Below the hollow reducer in a robot's elbow, this part holds the motor's stator, the encoder's reader and a fixed post. Heights count from the reducer's seat. The reducer's body is 54 mm across and reaches down to -26; the link offers a face at -18 with four M3 threads on a 72 mm circle, inside a 101 mm opening. The stator is 50 mm across and 8 mm long, its lower end at -43.5. The reader sits at -51.8, on three M2 screws on 42 mm. The post is 12 mm across, with a flange on four M3 screws on 24 mm, and passes on up to 2.4 N m. A cover's floor lies at -66.5, held by M3 screws on 56 mm. Motor lead, encoder lead and a 3 mm vacuum tube enter from the side. It stands in clean room air; 150 a year.

Rotor, stator and encoder must share the reducer's axis, so the housing is turned from 6061, which also leads the motor's heat away.

The mouth is bored 54 mm and centres on the reducer's body. From the same side follows the stator's bore, 50.05 mm, which leaves a film for adhesive above a shoulder at -43.5. The wall there is 7 mm. A flange 80 mm across and 5 mm thick bolts up to the link.

The floor is 6.7 mm thick under the reader's screws and 5.5 mm at the post's, which gives both enough thread. Its 12 mm bore centres the post.

Below the floor a skirt 8 mm wide runs down to -66.5. It carries the cover's screws and leaves a room under the floor, where the vacuum tube can bend into the post. Three 5.5 mm side holes, at 155, 180 and 205 degrees, take the lines in bushes.

CAD program (CadQuery, mm):

```python
"""Elbow housing."""

import math
import cadquery as cq

PITCH = {3: 0.5}
CLEAR = {3: 3.4}
FIT = 0.04
LEAD_IN = 0.5
UPPER_Z = 667
FORE_Z = 711
ELBOW_OUT = 6  # output face above the forearm's underside
POT_DEPTH = 38
POT_WALL = 2.5
ENCODER_T = 1.5
ENCODER_GAP = 0.8
HOUSING_FLOOR = 6.7


class ELBOW:
    """A turning joint: hollow strain wave unit, frameless motor and encoder. Heights count from the reducer's flange seat."""
    body = 54
    depth = 26
    out_z = 19
    length = 52.5
    in_pcd = 20.5
    stator = 50
    stack = 8
    rim = 1.6
    hub_l = 15.5
    deck = 18
    housing = 64
    housing_flange = 80
    housing_flange_t = 5
    housing_pcd = 72
    liner = 12
    liner_flange = 32

    in_z = out_z + 1 - length
    rotor_top = in_z - 1
    stack_low = rotor_top - 2 - stack
    hub_low = in_z - hub_l
    floor = hub_low - 2 * ENCODER_T - ENCODER_GAP
    under = floor - HOUSING_FLOOR
    liner_pcd = liner_flange - 8
    reader_pcd = stator - 8


ELBOW_SEAT = FORE_Z + ELBOW_OUT - ELBOW.out_z
POT_FLOOR = UPPER_Z - POT_DEPTH + POT_WALL - ELBOW_SEAT  # from the elbow's seat
POT_PCD = 56
TUBE_PORT = POT_FLOOR + 5
MOTOR_LEAD = 180
ENCODER_LEAD = 155
TUBE_LEAD = 205
LEAD_HOLE = 5.5


def circle_of(z, pcd, count, start=0):
    return cq.Workplane("XY", origin=(0, 0, z)).polarArray(pcd / 2, start, 360, count)


def tap(places, d, depth):
    """A blind thread, its core drilled three pitches deeper."""
    thread = places.circle(d / 2).extrude(depth)
    core = places.circle((d - PITCH[d]) / 2).extrude(depth + 3 * PITCH[d])
    return thread.union(core)


def corners(profile):
    """The points of a half section (r, z); a third number chamfers that corner."""
    points = []
    for k, (r, z, *size) in enumerate(profile):
        for other in (profile[k - 1], profile[(k + 1) % len(profile)]) if size else ():
            share = size[0] / math.dist((r, z), other[:2])
            points.append((r + (other[0] - r) * share, z + (other[1] - z) * share))
        if not size:
            points.append((r, z))
    return points


def housing_profile(d):
    """The elbow's housing is centred by its reducer, and has a skirt for the pot to bear on."""
    room, cup, below = d.stator / 2 - d.rim + 0.9, d.in_pcd / 2 + 4, -d.deck - d.housing_flange_t
    flange, mouth = (d.housing_flange - FIT) / 2, d.body / 2
    return [(d.liner / 2, d.under, LEAD_IN), (d.housing / 2 - 8, d.under), (d.housing / 2 - 8, POT_FLOOR), (d.housing / 2, POT_FLOOR, LEAD_IN),
            (d.housing / 2, below), (flange, below, 0.3), (flange, -d.deck, LEAD_IN),
            (mouth, -d.deck, LEAD_IN), (mouth, -d.depth - 1), (d.stator / 2 + 0.025, -d.depth - 1, LEAD_IN), (d.stator / 2 + 0.025, d.stack_low), (room, d.stack_low),
            (room, d.floor), (cup, d.floor), (cup, d.floor - 1.2), (d.liner / 2, d.floor - 1.2)]


def lead_holes(d):
    """Where the motor's and the encoder's lead, and the vacuum tube, pass the housing."""
    return [(d.in_z + 2, MOTOR_LEAD), (d.floor + 3.5, ENCODER_LEAD), (TUBE_PORT, TUBE_LEAD)]


d = ELBOW

housing = (
    cq.Workplane("XZ")
    .polyline(corners(housing_profile(d)))
    .close()
    .revolve(360, (0, 0), (0, 1))
    .cut(circle_of(-d.deck - d.housing_flange_t, d.housing_pcd, 4, 45).circle(CLEAR[3] / 2).extrude(d.housing_flange_t))
    .cut(circle_of(d.under, d.liner_pcd, 4, 45).circle(3 / 2).extrude(HOUSING_FLOOR))
    .cut(circle_of(d.under, d.reader_pcd, 3).circle(2 / 2).extrude(HOUSING_FLOOR))
)

for z, angle in lead_holes(d):
    housing = housing.cut(
        cq.Workplane("YZ", origin=(d.housing / 2, 0, z))
        .circle(LEAD_HOLE / 2)
        .extrude(-((d.housing - d.stator) / 2 + 2))
        .rotate((0, 0, 0), (0, 0, 1), angle)
    )

housing = housing.cut(tap(circle_of(POT_FLOOR, POT_PCD, 4, 45), 3, 7))

result = housing
```
